Please design the cross-piece that holds a pair of side rollers in the guided truck of a cutting gantry. The rollers grip a rail head 50 mm wide.

Datum: the rail's centreline and the top of its head. The truck's side plates have their inner faces 115 mm to each side. The rollers are 47 mm across and hang with their studs upright, 48.5 mm to each side. Each stud has a 24 mm eccentric collar, 18 mm long with 1 mm of throw, then an M20 thread for a washer and nut. The shoulder under the collar sits 3 mm above the rail head, and the roller's middle 13 mm below the shoulder.

If one end of the gantry jams, a roller is pushed sideways with 17.5 kN. On one side a 150 mm wheel turns, its axle 115 mm from the rollers' line and 75 mm above the rail head. 80 pieces a year.

The roller's push acts 13 mm under the piece and tries to bend it. A flat bar of S235, 230 × 70 × 20 mm, fits between the side plates and is welded to both.

Its 20 mm thickness settles two things. The collar is 18 mm long, so the nut clamps the bar and not the collar. And 17.5 kN at 23 mm from the bar's middle makes 400 N m; over the 46 mm left beside a bore that is 130 MPa, with 19 MPa of direct load added. At 70 mm wide the bar clears the wheel.

The two 24 mm bores are reamed for the collars. They lie 1 mm off the rollers' line along the rail. In the middle setting the studs then stand exactly 48.5 mm out, and a turn of the collar moves a roller either toward the rail or away from it. Sawing and reaming are all the bar needs.

The model, in build123d:

```python
"""Roller bridge.

x runs across the rail from its centreline, y along it from the rollers' line, z up from the bar's underside, 3 above the rail head.
BRIDGE_Z alone is measured from the floor, where the rail head is at 380.
"""

from types import SimpleNamespace as Sizes
from build123d import *

def both(half, middle=0):
    return (middle - half, middle + half)


def grid(us, vs):
    return [(u, v) for u in us for v in vs]


def mid(span):
    return (span[0] + span[1]) / 2


def size(span):
    return span[1] - span[0]


CENTRE = [(0, 0)]
RAIL_HEAD = 50
TRUCK_W = 250
TRUCK_T = 10
TRUCK_IN = TRUCK_W / 2 - TRUCK_T
BRIDGE_Z = (383, 403)
BRIDGE_W = 70
SIDE_ROLLER = Sizes(d=47, width=24, body=27, rim=0.8, stud=20, pitch=1.5, reach=40.5, thread=21, collar=24, collar_l=18, throw=1, key=10)  # NUKRE47
ROLLER_X = both((RAIL_HEAD + SIDE_ROLLER.d) / 2)
WAY = {"x": Vector(1, 0, 0), "y": Vector(0, 1, 0), "z": Vector(0, 0, 1)}
CUT = Mode.SUBTRACT


def across(axis, level):
    return {"x": Plane.YZ.offset(level), "y": Plane.XZ.offset(-level), "z": Plane.XY.offset(level)}[axis]


def block(xs, ys, zs, mode=Mode.ADD):
    with Locations((mid(xs), mid(ys), mid(zs))):
        Box(abs(size(xs)), abs(size(ys)), abs(size(zs)), mode=mode)


def rounds(axis, span, diameter, points=CENTRE, mode=Mode.ADD):
    with BuildSketch(across(axis, span[0])) as sketch:
        with Locations(*points):
            Circle(diameter / 2)
    extrude(sketch.sketch, size(span), dir=WAY[axis], mode=mode)


def holes(axis, span, diameter, points=CENTRE):
    rounds(axis, span, diameter, points, CUT)


with BuildPart() as part:
    block(both(TRUCK_IN), both(BRIDGE_W / 2), (0, size(BRIDGE_Z)))
    holes("z", (0, size(BRIDGE_Z)), SIDE_ROLLER.collar, grid(ROLLER_X, [-SIDE_ROLLER.throw]))

result = part.part
```
